A spraying drone lands on two of these, 100 a year in all. From the skid's mid-length, the two leg fittings sit 75 mm to each side; they are bored 20.5 mm, are 30 mm long and each has an M3 bolt across the skid, 21.5° from level, while a foam sleeve 172 mm long, bored 19 mm, is to be stretched over each end and takes the ground's push. In a hard level landing each leg presses down with 540 N, the surface is wet grass or concrete, and the skid may be up to 600 mm long to fit the transport bay.

The fittings and the foam both ask for a 20 mm tube, so the free choices are wall, length and alloy.

At 530 mm long, a sleeve at each end stops 3 mm short of the leg fitting. The middle of the sleeve is then 104 mm from the leg, and a level landing bends the tube with 540 N × 0.104 m = 56 N m. A 1 mm wall gives 270 mm³ and 208 MPa, against about 276 MPa for 6061-T6. The bolt holes lie near the neutral line and add only a few per cent.

The work is a saw cut and two 3.4 mm cross holes, 190 and 340 mm from one end. The tube is symmetrical and fits either side.

A landing on one tip is another matter: a lever of 190 mm gives about 380 MPa and bends the skid. I accept that, because it is a simple piece to replace.

The part in CadQuery (millimetres):

```python
"""Skid."""

import cadquery as cq

CLEAR = {3: 3.4, 4: 4.5, 5: 5.5, 6: 6.6}
LEG_SPACING = 150
LEG_D = 20
LEG_WALL = 1
SKID_L = 530


def make_ring(outside, inside, height):
    return cq.Workplane("XY").circle(outside / 2).circle(inside / 2).extrude(height)


def make_tube(d, wall, length, cross_holes, hole):
    """Along Z from 0, with holes across it along Y."""
    holes = (
        cq.Workplane("XZ")
        .pushPoints([(0, z) for z in cross_holes])
        .circle(hole / 2)
        .extrude(d, both=True)
    )
    return make_ring(d, d - 2 * wall, length).cut(holes)


SKID_TUBE = (LEG_D, LEG_WALL, SKID_L, [(SKID_L - LEG_SPACING) / 2, (SKID_L + LEG_SPACING) / 2], CLEAR[3])

result = make_tube(*SKID_TUBE)
```
